A carriage is kept from swinging by two 10 mm ball bearings in a 12 mm track, one against each wall. This part holds one of them and must let a fitter take out the play and then fix it; 1,200 a year. It sits in a 6.03 mm hole through an 8 mm aluminium plate, whose top face is later covered by a flat block. The bearing hangs below on an M3 screw driven from underneath, which enters about 5 mm. An M3 set screw from the side, at half the plate's thickness, is there for locking. The bearing must shift by up to 0.5 mm either way across the track, and it carries 61 N sideways.

Turning a pin with an off-centre thread gives a fine, stepless shift with no extra room. The pin is 6 mm in diameter and 8 mm long, so it ends flush with the plate and the block above can lie flat.

The M3 thread is 0.5 mm off the axis. Set along the track at the start, a quarter turn either way moves the bearing 0.5 mm. The thinnest wall beside the thread is 3 - 1.5 - 0.5 = 1 mm, enough for the 61 N.

A slot 1 mm wide and deep across the top takes a screwdriver before the block goes on. I turn it from free-cutting steel, tap it off centre, mill the slot and blacken it. Steel also stands the point of the set screw.

The model, in FreeCAD:

```python
"""Roller eccentric."""

import FreeCAD as App
import Part
from FreeCAD import Vector

CARRIAGE_T = 8
ECCENTRIC, THROW, ECCENTRIC_SLOT = 6, 0.5, 1  # the rear roller stands on an eccentric, which is turned until the play is gone and then locked

eccentric = Part.makeCylinder(ECCENTRIC / 2, CARRIAGE_T)
top_edges = [e for e in eccentric.Edges if e.CenterOfMass.z > CARRIAGE_T - 0.01]
eccentric = eccentric.makeChamfer(0.3, top_edges)

hole = Part.makeCylinder(3 / 2, CARRIAGE_T + 2, Vector(THROW, 0, -1))

# the slot runs out past both sides and the top
slot = Part.makeBox(
    ECCENTRIC + 2,
    ECCENTRIC_SLOT,
    ECCENTRIC_SLOT + 1,
    Vector(-ECCENTRIC / 2 - 1, -ECCENTRIC_SLOT / 2, CARRIAGE_T - ECCENTRIC_SLOT),
)

eccentric = eccentric.cut(hole).cut(slot)

result = eccentric
Part.show(result)
```
